At the top of a show figure's trunk, one piece ties two upright frame plates together and carries the neck. The plates' inner faces are 112 mm apart. With the neck axis and the piece's top face as datum, their M4 holes lie 16 mm down, 32 mm ahead and 52 mm behind.

The neck's bearing housing has a 39 mm spigot, 9 mm long, and four M3 threads on a 47 mm circle at 45°. A standard servo (body 40 × 20, holes 48 × 10) has its output 38 mm behind the neck axis and its body centre 10 mm to the left of that; it must come out downwards for service. A 17.46 mm shaft crosses 8 mm behind the axis, 20 mm down, and its clamps' screw heads stand on the plates' inner faces, 1 and 15 mm behind the axis, 4 mm down. The load is 2 kg of head and neck, 2 N m of turning torque from the servo, and 15 N m when a push of 100 N at the head's edge, 150 mm out, drives the neck against its stop in the housing. Three a year.

The piece needs a flat top and two upright joining faces, so it is a channel, laser-cut and bent from 3.04 mm 5052 aluminium.

Full-length flanges would run into the shaft and its clamp screws. They are cut away from 18 mm ahead of the neck axis to 38 mm behind it, which leaves four tabs, each 28 mm long and 25 mm high. Each tab has a hole for an M4 clinch nut, so the frame screws go in from outside.

A 39.3 mm hole locates the housing's spigot, and four clearance holes let its screws come up from below. The servo hangs under the plate by its ears, with its top through a 40.6 × 20.6 mm window, and drops out downwards once its gear is off. Its four M3 threads are cut in the plate, about six turns each. Between spigot hole and servo window 8 mm of plate remains.

The part in build123d (millimetres):

```python
"""Deck. Made flanges up, fitted flanges down: it is turned over about y, so +x here is the figure's right.
The top face is z = 0, the neck axis stands at y = -12, and -y is ahead."""

import math
from build123d import *

PLATE = 3.04
BEND_R = PLATE
M3_CLEAR = 3.4
CLINCH_M4 = 5.4
SIDES = (1, -1)  # +x, -x
NECK_Y = -12
FRAME_HALF, FLANGE_H, FLANGE_HOLE = 56, 25, 16
DECK_Y = (-58, 54)
DECK_TAB = 28
DECK_SCREWS = (DECK_Y[0] + DECK_TAB / 2, DECK_Y[1] - DECK_TAB / 2)
MODULE = 1
TEETH = 38
GEAR_CENTRES = MODULE * TEETH
HOUSING_SPIGOT = 39
HOUSING_PCD = 47
SERVO_BODY = (40, 20)
SERVO_AXIS = 10
SERVO_HOLES = [(SERVO_AXIS + x, y) for x in (-24, 24) for y in (-5, 5)]  # 48 x 10 pattern
CUT = Mode.SUBTRACT
FAR = 500


def polar(r, angle):
    return (r * math.cos(math.radians(angle)), r * math.sin(math.radians(angle)))


def across(axis, at=0):
    """The sketch plane square to an axis: (y, z) for x, (x, z) for y, (x, y) for z."""
    return {"x": Plane.YZ.offset(at), "y": Plane.XZ.offset(-at), "z": Plane.XY.offset(at)}[axis]


def pad(axis, sketch, start, end, mode=Mode.ADD):
    """Extrudes a flat sketch along an axis, from start to end."""
    way = {"x": (1, 0, 0), "y": (0, 1, 0), "z": (0, 0, 1)}[axis]
    extrude([face.moved(across(axis, min(start, end)).location) for face in sketch.faces()], abs(end - start), dir=way, mode=mode)


def block(x, y, z, mode=Mode.ADD):
    with Locations((sum(x) / 2, sum(y) / 2, sum(z) / 2)):
        Box(abs(x[1] - x[0]), abs(y[1] - y[0]), abs(z[1] - z[0]), mode=mode)


def bosses(axis, spots, d, start, end, mode=Mode.ADD):
    with BuildSketch(mode=Mode.PRIVATE) as rounds:
        with Locations(*spots):
            Circle(d / 2)
    pad(axis, rounds.sketch, start, end, mode)


def holes(axis, spots, d, start=-FAR, end=FAR):
    bosses(axis, spots, d, start, end, CUT)


def panel(w, h, r=0, spots=((0, 0),)):
    """Rectangles with round corners."""
    with BuildSketch(mode=Mode.PRIVATE) as shape:
        with Locations(*spots):
            RectangleRounded(w, h, r) if r else Rectangle(w, h)
    return shape.sketch


def channel(half, legs, y0, y1):
    """Plate bent to a U along y, its base on z = 0; legs: their heights at -x and +x."""
    with BuildSketch(mode=Mode.PRIVATE) as section:
        with Locations((0, FAR / 2)):
            RectangleRounded(2 * half, FAR, BEND_R + PLATE)
            RectangleRounded(2 * (half - PLATE), FAR - 2 * PLATE, BEND_R, mode=CUT)
        for s, leg in zip((-1, 1), legs):
            with Locations((s * half / 2, leg + FAR / 2)):
                Rectangle(half, FAR, mode=CUT)
    pad("y", section.sketch, y0, y1)


def shifted(spots, dx, dy):
    return [(x + dx, y + dy) for x, y in spots]


HOUSING_SCREWS = [polar(HOUSING_PCD / 2, a) for a in range(45, 360, 90)]


def relieve(half, y0, y1):
    """Takes a channel's flanges and bends away between y0 and y1."""
    for s in SIDES:
        block((s * (half - BEND_R - PLATE - 0.5), s * half), (y0, y1), (0, FAR), CUT)


DECK_SERVO_HOLES = [(-x, y + NECK_Y + GEAR_CENTRES) for x, y in SERVO_HOLES]
DECK_HOUSING_HOLES = shifted(HOUSING_SCREWS, 0, NECK_Y)

with BuildPart() as deck:
    channel(FRAME_HALF, (FLANGE_H, FLANGE_H), *DECK_Y)
    relieve(FRAME_HALF, DECK_Y[0] + DECK_TAB, DECK_Y[1] - DECK_TAB)
    holes("x", [(y, FLANGE_HOLE) for y in DECK_SCREWS], CLINCH_M4)
    holes("z", [(0, NECK_Y)], HOUSING_SPIGOT + 0.3)
    holes("z", DECK_HOUSING_HOLES, M3_CLEAR)
    pad("z", panel(SERVO_BODY[0] + 0.6, SERVO_BODY[1] + 0.6, 0.5, [(-SERVO_AXIS, NECK_Y + GEAR_CENTRES)]), 0, PLATE, CUT)
    holes("z", DECK_SERVO_HOLES, 3)

result = deck.part
```
